We need the core of a prosthetic thumb's last segment, 100 a year. A rubber tip is bonded over it, and inside sits the spring that opens the thumb.

Measure from the joint pin: (y, z), z to the tip, −y the gripping side. The pin is 3 mm, held in cheeks 10.8 mm apart. Your part turns on it by two plastic bushes, 4.58 mm outside, to be pressed into 4.5 mm seats, and 2.2 long. Between them the pin carries a drum 6.2 mm across and 5.6 wide. A tendon leaves the drum to a plunger with a 5.1 mm head, 1.6 thick. The spring is 5 mm across and 18.1 mm long in the open thumb. Its foot stands at (2.5, 4.4), its axis leans 5° toward the gripping side, and it pushes with 28 to 38 N. A 3 mm link pulls on a 2 mm cross pin at (−6.2, 4.6).

The finished tip is 13.8 mm wide and ends at z 29.5; leave at least 1.5 mm for rubber. Grip peaks at 20 N, 22 mm from the pin.

A leaning bore, a drum chamber and a slot meet inside a tapered body. Powder printing in PA12 makes that in one piece without tools, and the nylon is tough and light enough for a fingertip. Pin and bush holes and the spring's bore are printed small and drilled to size. Powder printing strays by about 0.2 mm, so a hole printed only 0.02 mm small could come out too wide to hold its bush or pin. They are printed 0.3 mm small, the bush seats at 4.2 mm, the pin's hole at 1.75 mm and the spring's bore at 5 mm, which leaves the drills at least 0.1 mm to cut. The spring's bore needs a flat-ended drill, stopped at the seat: the floor under the spring is only about 0.9 mm thick, and a pointed drill would cut about 0.7 mm into it.

The tongue is 10.4 mm wide, which leaves 0.2 mm to each cheek. A slot of 3.8 mm lets the link swing and leaves 3.3 mm on each side to hold its pin. The drum's chamber is 5.8 mm wide, and a stepped notch in the back gives the tendon room.

The spring's bore is 5.3 mm and opens at the tip's end. The spring can be fitted or changed from there, and the rubber closes it. A 3 mm hole in the seat passes the tendon. The core tapers to 8.4 × 6 mm at z 26.5, under the rubber. Behind the spring's foot the wall is down to about 0.9 mm once the bore is drilled, so that spot should be watched in load tests.

CAD program (build123d, mm):

```python
"""Thumb outer segment."""

import math
from collections import namedtuple
from build123d import *

THUMB_LINK_EYE = (-6.2, 4.6)
LINK_PIN = 2
PLAY = 0.05  # on the diameter of the cross pin's hole, for the glue
LINK_EYE_R = 1.8
BUSH_D = 4.5
OUTER_TONGUE_W, OUTER_TONGUE_R, OUTER_SLOT, OUTER_SLOT_BACK = 10.4, 1.8, 3.8, -2.7
POCKET_W, OUTER_NOTCH_W, OUTER_NOTCH_Z = 5.8, 2.4, -6  # the stepped notch in the back of the tongue
POCKET_R, POCKET_KNEE, POCKET_SLOPE = 3.35, 1.6, 0.23  # it leads the tendon to its drum
PRINTED_UNDER = 0.3  # what the drills take out of the printed holes; powder printing strays by about 0.2
OUTER_TIP_Z = 50
THUMB_SHOULDER = 5.6
THUMB_TONGUE = [(7.9, THUMB_SHOULDER), (8.2, -8.4, 8), (-9.8, -8.4, 9.5), (-10.1, THUMB_SHOULDER)]
THUMB_CORE = [(THUMB_SHOULDER, OUTER_TONGUE_W, -8.2, 6, 1.5), (20, 10, -6.8, 5.9, 1.8), (24, 9.6, -4.8, 5.6, 1.8), (26.5, 8.4, -1.2, 4.8, 1.8)]
Coil = namedtuple("Coil", "wire coils free opened lean")  # lengths when free and in the open digit; lean of its bore toward the palm
THUMB_SPRING = Coil(0.9, 13, 22.5, 18.1, 5)
SPRING_BORE = 5.3
SPRING_SEAT = 4.2
SEAT_HOLE = 3
TENDON_R = 2.9
X = Vector(1, 0, 0)
CUT = Mode.SUBTRACT


def polar(r, angle, centre=(0, 0)):
    return centre[0] + r * math.cos(math.radians(angle)), centre[1] + r * math.sin(math.radians(angle))


def both_sides(points):
    """A right half, completed by its mirror image."""
    return [*points, *[(-p[0], *p[1:]) for p in reversed(points)]]


def path(points, closed=True):
    """Lines through (u, v) or (u, v, corner radius)."""
    spots, corners = [Vector(p[0], p[1]) for p in points], []
    for k, (p, spot) in enumerate(zip(points, spots)):
        if len(p) < 3 or not p[2]:
            corners.append([spot])
            continue
        back, on = (spots[k - 1] - spot).normalized(), (spots[(k + 1) % len(spots)] - spot).normalized()
        half = math.radians(back.get_angle(on)) / 2
        corners.append(
            [
                spot + back * (p[2] / math.tan(half)), spot + (back + on).normalized() * (p[2] / math.sin(half) - p[2]),
                spot + on * (p[2] / math.tan(half))
            ]
        )
    edges = []
    for k, corner in enumerate(corners):
        if len(corner) == 3:
            edges.append(Edge.make_three_point_arc(*corner))
        following = corners[(k + 1) % len(corners)][0]
        if (closed or k < len(corners) - 1) and (following - corner[-1]).length > 1e-5:
            edges.append(Edge.make_line(corner[-1], following))
    return Wire(edges)


def sketch(plane, points):
    """A closed outline on a plane, facing the way the plane does."""
    face = Face(points if isinstance(points, Wire) else path(points))
    return plane * (face if face.normal_at().Z > 0 else -face)


def side(x):
    """Sketches in (y, z), extruded toward +X."""
    return Plane.YZ.offset(x)


def front(y):
    """Sketches in (x, z), extruded toward -Y."""
    return Plane.XZ.offset(-y)


def plan(z):
    return Plane.XY.offset(z)


def oblong(u0, u1, v0, v1, r=0):
    return [(u0, v0, r), (u1, v0, r), (u1, v1, r), (u0, v1, r)]


Hole = namedtuple("Hole", "at along d depth ream tap thread sink pitch", defaults=(False, 0, 0, 0, 0))


def drilled(at, along, d, depth):
    return Hole(Vector(at), along, d, depth)


def drill(holes):
    """Cuts these holes in the piece that is being built, each with the drill's point."""
    for h in holes:
        r = h.d / 2
        mouth = [
            (h.sink / 2, -0.2), (h.sink / 2, 0), (r, h.sink / 2 - r)
        ] if h.sink else [(h.tap / 2, -0.2), (h.tap / 2, h.thread), (r, h.thread)] if h.tap else [(r, -0.2)]
        axial = Plane(h.at, z_dir=h.along)
        revolve(
            sketch(Plane(h.at, axial.x_dir, -axial.y_dir), [(0, -0.2), *mouth, (r, h.depth), (0, h.depth + 0.6 * r)]), Axis(h.at, h.along), mode=CUT
        )


def rims(part, x):
    """The edges round the two side faces at -x and +x."""
    return [e for e in part.edges() if all(abs(abs((e @ t).X) - x) < 1e-4 for t in (0, 0.5, 1))]


def outer_holes(eye):
    """The seats of two bushes and of the bonded eye pin, which are drilled to size after printing."""
    return [drilled((OUTER_TONGUE_W / 2, *at), -X, d, OUTER_TONGUE_W + 1) for at, d in (((0, 0), BUSH_D), (eye, LINK_PIN + PLAY))]


def printed_holes(eye):
    return [hole._replace(d=hole.d - PRINTED_UNDER) for hole in outer_holes(eye)]


def outer_tongue(outline):
    with BuildPart() as tongue:
        extrude(sketch(side(-OUTER_TONGUE_W / 2), outline), amount=OUTER_TONGUE_W)
        fillet([e for e in rims(tongue, OUTER_TONGUE_W / 2) if e.bounding_box().min.Z < 0], OUTER_TONGUE_R)
    return tongue.part


def link_slot(eye):
    """Cuts the slot that the coupling link swings in."""
    top = eye[1] + LINK_EYE_R + 1.4
    extrude(sketch(front(OUTER_SLOT_BACK), both_sides([(OUTER_SLOT / 2, -12), (OUTER_SLOT / 2, top, OUTER_SLOT / 2 - 0.05)])), amount=12, mode=CUT)


def spring_seat(spring):
    """The foot of a return spring. Z is the axis of its bore, along which the tendon leaves the drum."""
    return Plane((0, *polar(TENDON_R, spring.lean)), x_dir=X, z_dir=(0, *polar(1, 90 + spring.lean))).offset(SPRING_SEAT)


def spring_pocket(spring):
    """Cuts the room of the drum, the opening that the tendon swings in, and the spring's bore, which is open toward the tip."""
    room = [(-12, -12), (-12, -POCKET_R), (-POCKET_R, -POCKET_R), (-POCKET_R, POCKET_R), (POCKET_R, POCKET_R), (POCKET_R, POCKET_KNEE)]
    extrude(sketch(side(-POCKET_W / 2), [*room, (POCKET_R + POCKET_SLOPE * (POCKET_KNEE + 12), -12)]), amount=POCKET_W, mode=CUT)
    extrude(sketch(front(0), both_sides([(OUTER_NOTCH_W / 2, -12), (OUTER_NOTCH_W / 2, OUTER_NOTCH_Z, OUTER_NOTCH_W / 2 - 0.05)])), amount=-12, mode=CUT)
    bore, hole, seat = (SPRING_BORE - PRINTED_UNDER) / 2, SEAT_HOLE / 2, spring_seat(spring)
    section = [(0, -SPRING_SEAT), (hole, -SPRING_SEAT), (hole, 0), (bore, 0), (bore, OUTER_TIP_Z), (0, OUTER_TIP_Z)]
    revolve(sketch(Plane(seat.origin, X, -seat.y_dir), section), Axis(seat.origin, seat.z_dir), mode=CUT)


def finger_section(z, width, fore, back, r):
    return sketch(plan(z), oblong(-width / 2, width / 2, fore, back, r))


def tapered(rows, mode=Mode.ADD):
    loft([finger_section(*row) for row in rows], ruled=True, mode=mode)


with BuildPart() as segment:
    add(outer_tongue(THUMB_TONGUE))
    tapered(THUMB_CORE)
    link_slot(THUMB_LINK_EYE)
    spring_pocket(THUMB_SPRING)
    drill(printed_holes(THUMB_LINK_EYE))

result = segment.part
```
